We want a smooth gloss black thigh on the humanoid. You have the outer half of the left one; an inner half meets it at a fore-and-aft seam plane.

Measure down from the hip axis and outward from the seam. The knee axis is 280 down. The thigh's outer plate has its outer face 73 out, with M4 threads 60 and 220 down on the line from hip to knee. Drives 92 mm across sit at both joints, and moving parts there reach 64 out. A circuit board stands 36 ahead of the line between them.

The hip swings 87° forward and 40° back, and the knee folds to 135°, with the shin coming up behind the thigh. The shell must allow all that and come off with a hex key. It carries no load beyond knocks. One a year.

A single doubly curved shell can't pay for a mould, so it is printed in PA12 powder and painted, with a 2.5 mm wall.

Seen from the side it is about 364 mm long, with rounded ends. It is 72 mm deep in front, over the board, and 66 behind. It draws in towards its flat outer face, 77 mm from the seam.

The joints need openings more than cover. Up to 66 mm out, the front wall runs only from 14 above the hip to 283 below it, and the rear wall only from 122 to 147. The shin folds into the gap behind. Beyond 66 the outer face stays whole and hides both joints. Its rims there stand 2 mm off the backs of the turning drives. Printing can take 0.3 of that over the 100 mm from the nearest screw, and paint 0.1, which leaves 1.6. Openings to only 64.5 would start with 0.5 and keep 0.1, so a light knock would make the rims rub.

Two bosses reach in to the plate at 73 mm, so the shell touches only there, and button screws hold it from outside. A raised bead, 1.5 mm high, runs along the seam.

CAD program (CadQuery, mm):

```python
"""Thigh outer shell L. The outer (1) or inner (-1) half, from the seam down the middle of the thigh."""

import math
import cadquery as cq

SHELL_HOLE = 5  # for M4 in a large printed shell
WALL_FRONT = 1
LARGE_LENGTH = 115  # output face to the cover's back
LEG_X = 120
HIP_Z = 726
KNEE_Z = 446
THIGH = HIP_Z - KNEE_Z
PLATE_T = 8
SHIN_W = 92
KNEE_X = LEG_X - SHIN_W / 2 - WALL_FRONT  # output faces of hip pitch and knee
THIGH_OUTER = LARGE_LENGTH + 1
SHELL_X, SHELL_WALL, SHELL_PAST, SHELL_END_R, SHELL_FRONT, SHELL_BACK = 124, 2.5, 49, 58, 72, 66
SHELL_ROWS = [(0, 0), (15, 1), (30, 2), (45, 3.2), (58, 5), (67, 7.5), (73.5, 11.5), (77, 16)]  # from the seam, and how far the outline has drawn in
SHELL_WINDOW, SHELL_NOTCHES = 66, (-14, THIGH + 3, 122, THIGH - 133)  # half width, 2 past the turning drives' backs; front wall from and to, rear wall from and to, below the hip
SHELL_SCREWS, SHELL_BEAD = (60, 220), [(0, -1.5), (2.5, -1.1), (5, 0.8)]  # the bead along the seam, as rows


def shell_outline(x, inset):
    """The thigh shell's outline seen from the side: two round ends, a full front and a flatter back."""
    r, top, low = SHELL_END_R - inset, SHELL_END_R - SHELL_PAST, THIGH + SHELL_PAST - SHELL_END_R
    joins = []
    for way, deep in ((-1, SHELL_FRONT), (1, SHELL_BACK)):
        lean = 2 * math.atan((deep - SHELL_END_R) / ((low - top) / 2))
        joins.append([
            (top - r * math.sin(lean), way * r * math.cos(lean)),
            (THIGH / 2, way * (deep - inset)),
            (low + r * math.sin(lean), way * r * math.cos(lean)),
        ])
    front, back = joins
    return (
        cq.Workplane("XY", origin=(0, 0, x))
        .moveTo(*front[0])
        .threePointArc(front[1], front[2])
        .threePointArc((low + r, 0), back[2])
        .threePointArc(back[1], back[0])
        .threePointArc((top - r, 0), front[0])
        .close()
        .val()
    )


def shell_loft(rows):
    return cq.Workplane(obj=cq.Solid.makeLoft([shell_outline(z, inset) for z, inset in rows]))


half, plate = SHELL_ROWS[-1][0], KNEE_X + THIGH_OUTER + PLATE_T - SHELL_X
top, low, back_top, back_low = SHELL_NOTCHES
screws = [(x, 0) for x in SHELL_SCREWS]

cavity = shell_loft([(z * (half - SHELL_WALL + 1) / half - 1, inset + SHELL_WALL) for z, inset in SHELL_ROWS])
hip_window = (
    cq.Workplane("XY")
    .polyline([(top, -100), (top, -20), (back_top, 20), (back_top, 100), (-100, 100), (-100, -100)])
    .close()
    .extrude(SHELL_WINDOW, both=True)
)
knee_window = (
    cq.Workplane("XY")
    .polyline([(low, -100), (THIGH + 100, -100), (THIGH + 100, 100), (back_low, 100), (back_low, 20), (low, -20)])
    .close()
    .extrude(SHELL_WINDOW, both=True)
)
bosses = cq.Workplane("XY", origin=(0, 0, plate)).pushPoints(screws).circle(14 / 2).extrude(half - 1 - plate)
holes = cq.Workplane("XY").pushPoints(screws).circle(SHELL_HOLE / 2).extrude(half)

result = (
    shell_loft(SHELL_ROWS)
    .union(shell_loft(SHELL_BEAD))
    .cut(cavity)
    .cut(hip_window)
    .cut(knee_window)
    .union(bosses)
    .cut(holes)
)
```
